This is the spring of a pair of ear muffs. It crosses the head, presses a cup on each ear and carries a height slider on each leg.

Datum: middle of its underside at the crown. With the cushions held 110 mm apart, each slider's origin is on the leg's centre line, 114.5 mm out and 127.6 mm down, where the leg leans in 7°. The slider travels 3 mm up and 30 mm down from there in 3 mm steps, between two stops.

Its sleeve reaches 8 mm above the origin; the channel is 24.4 × 3.8 mm. From outside, a 90° ridge 12 mm wide (at +3 mm) and a lug 4.8 mm wide (square heel at 0) reach up to 1.3 mm into the leg. A pad sleeve, made to suit, passes over one leg.

Give 8 to 14 N on a head 145 × 130 mm, and survive opening to 180 mm. Walls: 4 mm at most. Yearly: 300,000.

The band must give a steady force and survive being pulled wide, so it is one long leaf of acetal, injection moulded, with the legs included.

Bending is greatest at the crown. There it is 30 mm wide and 4 mm thick, the most we can mould; the legs are 24 × 3.4 mm and run in the sleeve with 0.2 mm of play a side. Both faces draft 1° from a middle ridge, where the mould parts.

It is moulded at a crown radius of 81 mm and heat-set closed to 62 mm, so that it is already loaded on a narrow head. The strain between the two is 2 × (1/62 − 1/81) = 0.76%. The force, estimated at 10 N, is still to be tested.

Side cores form each leg's slot, twelve notches and top stop. The slot is 6 mm wide, and its lower end catches the lug 30 mm down. The stop meets the sleeve after 3 mm of rise. It stands 1.2 mm high, which alone would make the leg 4.5 mm through at that spot, over the 4 mm limit. So the leg's inner face has a groove behind the stop, 0.6 mm deep and right across, from 11 to 13 mm above the slider's origin: 4.5 − 0.6 = 3.9 mm. It widens by 0.2 mm a side toward the leg's edges, so that the mould's halves can draw it, and the sleeve stops at its lower edge. The corners of its floor have a 0.3 mm radius, or the leg might crack there: opening the band stretches this face, and the slot has already narrowed it.

The part in CadQuery (millimetres):

```python
"""Headband. Leaf spring with a slot, a row of notches, a stop and a groove in each leg.

The origin is the centre of the crown's arc, 79 mm below the middle of its underside; z is up and x runs from ear to ear.
"""

import math
import cadquery as cq

CROWN_Z, CROWN_R, CROWN_ANGLE, FLANK = 96.5, 81, 51, 28
SHOULDER, SHOULDER_R, SHOULDER_ANGLE = (80.7, -20.3), 37, 42
LEG_ANGLE, LEG, STUD_RUN = 97, 57, 24
CROWN_T, LEG_T, BAND_DRAFT = 4, 3.4, 1  # on the middle ridge, and each face's draft to the edge
BAND_W, CROWN_W, TAPER_RUN = 24, 30, 20  # wider under the pad, where it bends most
TIP_R, BAND_EDGE_R = 4, 0.8
SLOT_TOP, SLOT_BOTTOM, SLOT_W = 13, -30, 6  # ends measured from the slider's origin
RISE, DROP = 3, 30  # a slider's travel: 109 to 145 mm from crown to ear on a head 145 wide
NOTCH_PITCH, NOTCH_DEPTH, NOTCH_W = 3, 0.9, 16
STOP_H, STOP_L, STOP_W = 1.2, 2.3, 12  # ends the slider's rise
GROOVE_DEPTH, GROOVE_L, GROOVE_R = 0.6, 2, 0.3  # behind the stop, where the leg would be over 4 mm through
SLEEVE_TOP = 8
DETENT_Z = 3
PRELOAD = 0.4


def tan(angle):
    return math.tan(math.radians(angle))


def on_arc(centre, radius, angle, run=0):
    """The point at a slope of an arc, and then a run down its tangent."""
    c, s = math.cos(math.radians(angle)), math.sin(math.radians(angle))
    return centre[0] + radius * s + run * c, centre[1] + radius * c - run * s


def on_flank(radius, run):
    return on_arc((0, 0), radius, CROWN_ANGLE, run)


STUD = on_arc(SHOULDER, SHOULDER_R, LEG_ANGLE, STUD_RUN)


def on_leg(part, turn):
    """Moves a part from the slider's axes to the left leg, and then round the band."""
    part = part.rotate((0, 0, 0), (0, 1, 0), 90 - LEG_ANGLE).translate((-STUD[0], 0, STUD[1]))
    return part.rotate((0, 0, 0), (0, 0, 1), turn)


def band_side(y):
    """Side outline of the band, thinner on each face away from the middle ridge."""
    thin = abs(y) * tan(BAND_DRAFT)
    flank_x, flank_z = on_arc((0, 0), 0, CROWN_ANGLE, 1)
    bend_x, bend_z = on_arc((0, 0), 0, SHOULDER_ANGLE, 1)
    side = cq.Workplane("XZ", origin=(0, y, 0))
    for way in (1, -1):  # over the outer face, then back along the inner one
        crown, shoulder = CROWN_R + way * (CROWN_T / 2 - thin), SHOULDER_R + way * (LEG_T / 2 - thin)
        points = [
            on_flank(crown, 0),
            on_flank(crown, FLANK),
            on_arc(SHOULDER, shoulder, SHOULDER_ANGLE),
            on_arc(SHOULDER, shoulder, (SHOULDER_ANGLE + LEG_ANGLE) / 2),
            on_arc(SHOULDER, shoulder, LEG_ANGLE),
            on_arc(SHOULDER, shoulder, LEG_ANGLE, LEG - thin),
        ]
        arch, flank, bend, middle, leg, tip = [(-way * x, z) for x, z in points]
        side = side.moveTo(*tip) if way == 1 else side.lineTo(*tip)
        side = (
            side.lineTo(*leg)
            .threePointArc(middle, bend)
            .spline([flank], tangents=[(way * bend_x, -bend_z), (way * flank_x, -flank_z)], includeCurrent=True)
            .lineTo(*arch)
        )
        arch, flank, bend, middle, leg, tip = [(way * x, z) for x, z in points]
        side = (
            side.threePointArc((0, crown), arch)
            .lineTo(*flank)
            .spline([bend], tangents=[(way * flank_x, flank_z), (way * bend_x, bend_z)], includeCurrent=True)
            .threePointArc(middle, leg)
            .lineTo(*tip)
        )
    return side.close().val()


def band_front():
    """The band's width, seen from the side of the head."""
    top, wide, narrow, foot = CROWN_R + CROWN_T, on_flank(CROWN_R, 0)[1], on_flank(CROWN_R, TAPER_RUN)[1], -CROWN_Z
    return (
        cq.Workplane("YZ", origin=(-2 * CROWN_R, 0, 0))
        .moveTo(-CROWN_W / 2, top)
        .lineTo(CROWN_W / 2, top)
        .lineTo(CROWN_W / 2, wide)
        .spline([(BAND_W / 2, narrow)], tangents=[(0, -1), (0, -1)], includeCurrent=True)
        .lineTo(BAND_W / 2, foot)
        .lineTo(-BAND_W / 2, foot)
        .lineTo(-BAND_W / 2, narrow)
        .spline([(-CROWN_W / 2, wide)], tangents=[(0, 1), (0, 1)], includeCurrent=True)
        .close()
        .extrude(4 * CROWN_R)
    )


def leg_cuts():
    """Slot and notches of one leg, in the slider's axes."""
    face = -LEG_T / 2
    ends = []
    for x, draft in ((-LEG_T, 0.1), (LEG_T, -0.1)):  # the slot runs level, as its side core draws, so its lower end hooks the lug
        z = (SLOT_TOP + SLOT_BOTTOM) / 2 + (face - x) * tan(LEG_ANGLE - 90)
        end = cq.Sketch().rect(SLOT_W + draft, SLOT_TOP - SLOT_BOTTOM + draft).vertices().fillet(0.6)
        ends.append(end.moved(cq.Location((0, z, x))))
    slot = cq.Workplane("YZ").placeSketch(*ends).loft()
    notches = (
        cq.Workplane("XZ", origin=(0, NOTCH_W / 2, 0))
        .pushPoints([(face, DETENT_Z + z) for z in range(-DROP, RISE + 1, NOTCH_PITCH)])
        .polygon(4, 2 * NOTCH_DEPTH)
        .extrude(NOTCH_W)
    )
    detent = (
        cq.Workplane("XZ", origin=(0, NOTCH_W / 2, 0))
        .pushPoints([(face, DETENT_Z)])
        .polygon(4, 2 * (NOTCH_DEPTH + PRELOAD))
        .extrude(NOTCH_W)
    )
    return slot.union(notches).union(detent)


def leg_stop():
    return (
        cq.Workplane("XZ", origin=(-LEG_T / 2, STOP_W / 2, SLEEVE_TOP + RISE))
        .polyline([(0.5, -0.1), (0.5, STOP_L), (-STOP_H, 1), (-STOP_H, 0.15)])
        .close()
        .extrude(STOP_W)
    )


def leg_groove():
    """Thins the leg behind its stop; it grows toward the edges, as the mould's halves draw."""
    sections = []
    for y in (-BAND_W / 2 - 1, 0, BAND_W / 2 + 1):
        out = abs(y) * tan(BAND_DRAFT)
        section = cq.Sketch().rect(2 * (GROOVE_DEPTH + out), GROOVE_L + 2 * out).vertices().fillet(GROOVE_R)
        sections.append(section.moved(cq.Location((LEG_T / 2, SLEEVE_TOP + RISE + GROOVE_L / 2, y))))
    return cq.Workplane("XZ").placeSketch(*sections).loft(ruled=True)


half = CROWN_W / 2 + 1
band = cq.Workplane(obj=cq.Solid.makeLoft([band_side(y) for y in (half, 0, -half)], True))
band = band.intersect(band_front())
band = (
    band.edges()
    .filter(lambda e: e.Length() < LEG_T and abs(e.Center().y) > BAND_W / 2 - 0.1 and e.Center().z < 0)
    .fillet(TIP_R)
)
band = (
    band.edges()
    .filter(lambda e: e.Length() > 2 * CROWN_T and abs(e.Center().y) > BAND_W / 2 - 0.1)
    .fillet(BAND_EDGE_R)
)
for turn in (0, 180):
    band = band.union(on_leg(leg_stop(), turn))
for turn in (0, 180):
    band = band.cut(on_leg(leg_cuts(), turn)).cut(on_leg(leg_groove(), turn))

result = band
```
